- Ties together the two rear legs of a hitch's base, and carries a thin face plate.
- Datum: middle of the panel's foot, on the feet's top faces; x across, y up the panel's slope. The panel leans 20.2° toward the cab.
- Legs: 57.15 mm tubes. Seen square to the panel, their axes run from x ±364, y 10 to x ±57, y 192, and lie 28 mm in front of its front face.
- Feet: flat from x ±303 outward. Inward of that their edges turn up at 31°, to 11 mm above the flat at x ±283, and the panel must clear them.
- Deck: its rear edge, 280 mm wide, meets the panel at y 108.
- Face plate: four M5 screws at x ±42 and ±126, y 93.
- Load: the legs' lower ends spread with up to 37 kN, under pin weight and the trailer's pull together, with the hitch's column at its highest and rearmost, if the truck's sockets give no sideways hold.
- Outdoors, in salt spray.
- 1,500 a year.

The legs want to spread at the bottom, so the panel works as a tie. Across its middle it is 96 mm deep and 8 mm thick. The pull runs about 60 mm below the middle of that section, which gives 48 MPa direct and 181 MPa in bending: about 229 MPa, 35% below the 355 MPa yield of S355. A 5 mm plate would reach about 366 MPa, 3% above the yield. Toward the feet it narrows, and the welded legs share the load.

The outline follows the neighbours. It is 652 mm wide at the feet, 375 mm at the top and 108 mm high, where it meets the deck. The sloping edges run 6 mm below the legs' axes, where the front face just reaches the tubes and can be welded to them.

The lower edge is raised 12 mm between the feet, so the panel stands on two short lands, each 17 mm wide.

It is laser cut flat, and the four M5 holes are drilled and tapped in the plate itself. After welding it is powder coated with the threads masked.

The part in FreeCAD (millimetres):

```python
"""Rear panel."""

from math import atan, cos, degrees, hypot, radians, sqrt

import FreeCAD as App
import Part
from FreeCAD import Vector

T = 6  # plate, where no other thickness is named
M5 = (5, 0.8)
FOOT_Z = 43
FOOT_TOP = FOOT_Z + T
BOX_X = 57
LEG_D = 57.15
REAR_LEG = Vector(BOX_X, -95, 220), Vector(364, -158, FOOT_TOP)
PANEL_T = 8  # 5 would yield when the legs spread
PANEL_X = 326
PANEL_H = 108
PANEL_ARCH = 12
FACE_SCREWS = [(x, 93) for x in (-126, -42, 42, 126)]
LEAN = degrees(atan((REAR_LEG[0].y - REAR_LEG[1].y) / (REAR_LEG[0].z - FOOT_TOP)))
PANEL_SINK = 6  # its sloping edges meet the rear legs so far below their axes
PANEL_Y = REAR_LEG[1].y - sqrt(LEG_D ** 2 / 4 - PANEL_SINK ** 2) / cos(radians(LEAN))
PANEL = App.Placement(Vector(0, PANEL_Y, FOOT_TOP), App.Rotation(Vector(1, 0, 0), 90 - LEAN))

top, heel = (PANEL.inverse().multVec(p) for p in REAR_LEG)
rise = (top.y - heel.y) / (heel.x - top.x)
heel = heel - Vector(0, PANEL_SINK * hypot(1, rise), 0)
corners = [(290, PANEL_ARCH), (309, 0), (PANEL_X, 0), (PANEL_X, heel.y + (heel.x - PANEL_X) * rise),
           (heel.x - (PANEL_H - heel.y) / rise, PANEL_H)]
corners += [(-x, y) for x, y in reversed(corners)]

outline = Part.makePolygon([Vector(x, y, 0) for x, y in corners + corners[:1]])
panel = Part.Face(outline).extrude(Vector(0, 0, PANEL_T))

arch_ends = [Vector(x, PANEL_ARCH, PANEL_T / 2) for x in (-290, 290)]
panel = panel.makeFillet(8, [e for e in panel.Edges
                             if any(e.CenterOfMass.isEqual(p, 0.001) for p in arch_ends)])

for x, y in FACE_SCREWS:
    panel = panel.cut(Part.makeCylinder(M5[0] / 2, PANEL_T + 2, Vector(x, y, -1)))

result = panel
Part.show(result)
```
